Between a stepper motor and a lead screw, both held in their own bearings, this joint passes 0.32 N m and tolerates about 0.1 mm of offset. Distances run back from the rear face of the screw's bearing pair. The screw's 6 mm journal ends at 8 mm; the motor's 5 mm shaft begins at 9.2 mm, and its pilot stands at 27.2 mm. A retaining plate 2 mm thick with a 9.2 mm hole lies against the bearings, whose inner rings are 8.2 mm across at the face. The joint also has to hold those rings against the screw's shoulder and keep the screw from being pulled out by 155 N. The room around it is 26 mm wide, with a roof 11 mm above the axis; from 11.2 mm on the motor's plate closes it from below, and from 19.2 mm on it is a round bore of 22 mm. Keys reach in only from below, and past 11.2 mm only through a 5.5 mm hole at 23.05 mm, 5 mm beside the axis. Backlash is not allowed. Needed: 800 a year.

No backlash, some give and a firm axial hold suggest one piece of steel with a clamp at each end. I turn it from quenched and tempered 42CrMo4, since the 0.7 mm leaves between its slits bend at every turn, and ream both bores in one clamping.

The body is 18 mm across and 24 mm long. A nose of 8.2 mm reaches 2.3 mm forward through the retaining plate to the inner rings, so the body clears the plate by 0.3 mm. The rear end stays 0.9 mm from the motor's pilot.

Nine cross slits, 0.6 mm wide at a 1.3 mm pitch, come from either side in turn and leave bridges 3.5 mm deep. The 6 mm bore runs on through them, so the 5 mm shaft has 0.5 mm to move in. The hubs at the ends are 6.5 mm long.

One lengthwise slit makes each hub a clamp, closed by one M2.5 screw. Both screws enter from the same side, so both can face the key. Their heads swing 20.9 mm across, which leaves 0.6 mm all round in the 22 mm bore.

The model, in CadQuery:

```python
"""Coupling. Along z, the nose on top. z = 0 is the middle of the 24 mm body; the rear face of the bearing pair lies at z = 14.3.

One wall is slit lengthwise, so that each hub is a clamp.
"""

import math
import cadquery as cq

M2_5 = (2.5, 0.45, 2.05)
M2_5_CLEAR, M2_5_HEAD_ROOM = 2.7, 5
DRILL_POINT = 140  # carbide drills leave this cone in blind holes
LEAD_IN = 0.3  # chamfer at the bores' mouths and the body's rims
PAIR_BORE = 6
INNER_FACE_D = 8.2
SHAFT_D = 5
COUPLING_D, COUPLING_L, NOSE_L = 18, 24, 2.3  # its nose reaches through the retainer to the inner rings
FLEX_SLITS, FLEX_W, FLEX_PITCH, FLEX_BRIDGE = 9, 0.6, 1.3, 3.5  # slits from either side in turn let it follow the screw
HUB_L = (COUPLING_L - (FLEX_SLITS - 1) * FLEX_PITCH - FLEX_W) / 2
CLAMP_OFF, CLAMP_SEAT = 5, 5  # one screw a hub, tightened with 1 N m
CLAMP_AT = (COUPLING_L - HUB_L) / 2
BOTH = (-1, 1)


def drilled(d, depth, point=DRILL_POINT, mouth=0.0):
    """What a drill takes out below z = 0. mouth: its chamfer."""
    r = d / 2
    tip = depth + r / math.tan(math.radians(point / 2))
    return (
        cq.Workplane("XZ")
        .polyline([(0, 0), (0, -tip), (r, -depth), (r, -mouth), (r + mouth, 0)])
        .close()
        .revolve(360, (0, 0), (0, 1))
    )


def flex_slits():
    """The coupling's cross slits, from the nose end: height, and the side in x that each is sawn from."""
    return [(((FLEX_SLITS - 1) / 2 - k) * FLEX_PITCH, (-1) ** k) for k in range(FLEX_SLITS)]


coupling = (
    cq.Workplane("XY")
    .cylinder(COUPLING_L, COUPLING_D / 2)
    .edges("%CIRCLE")
    .chamfer(LEAD_IN)
    .faces(">Z")
    .workplane(origin=(0, 0, 0))
    .circle(INNER_FACE_D / 2)
    .extrude(NOSE_L)
)

pair_bore = drilled(PAIR_BORE, NOSE_L + COUPLING_L - HUB_L, mouth=LEAD_IN)
coupling = coupling.cut(pair_bore.translate((0, 0, COUPLING_L / 2 + NOSE_L)))
shaft_bore = drilled(SHAFT_D, COUPLING_L / 2, mouth=LEAD_IN).rotate((0, 0, 0), (1, 0, 0), 180)
coupling = coupling.cut(shaft_bore.translate((0, 0, -COUPLING_L / 2)))

coupling = coupling.cut(
    cq.Workplane("XY").box(COUPLING_D, FLEX_W, 2 * COUPLING_L, centered=(False, True, True))
)
coupling = coupling.cut(
    cq.Workplane("XY")
    .pushPoints([(side * FLEX_BRIDGE, 0, z) for z, side in flex_slits()])
    .box(COUPLING_D, 2 * COUPLING_D, FLEX_W)
)

clamps = [(s * CLAMP_AT, CLAMP_OFF) for s in BOTH]  # z, x
clearance = cq.Workplane("ZX").pushPoints(clamps).circle(M2_5_CLEAR / 2).extrude(COUPLING_D)
threads = cq.Workplane("ZX").pushPoints(clamps).circle(M2_5[0] / 2).extrude(-COUPLING_D)
head_room = (
    cq.Workplane("ZX")
    .workplane(offset=CLAMP_SEAT)
    .pushPoints(clamps)
    .circle(M2_5_HEAD_ROOM / 2)
    .extrude(COUPLING_D)
)
coupling = coupling.cut(clearance).cut(threads).cut(head_room)

result = coupling
```
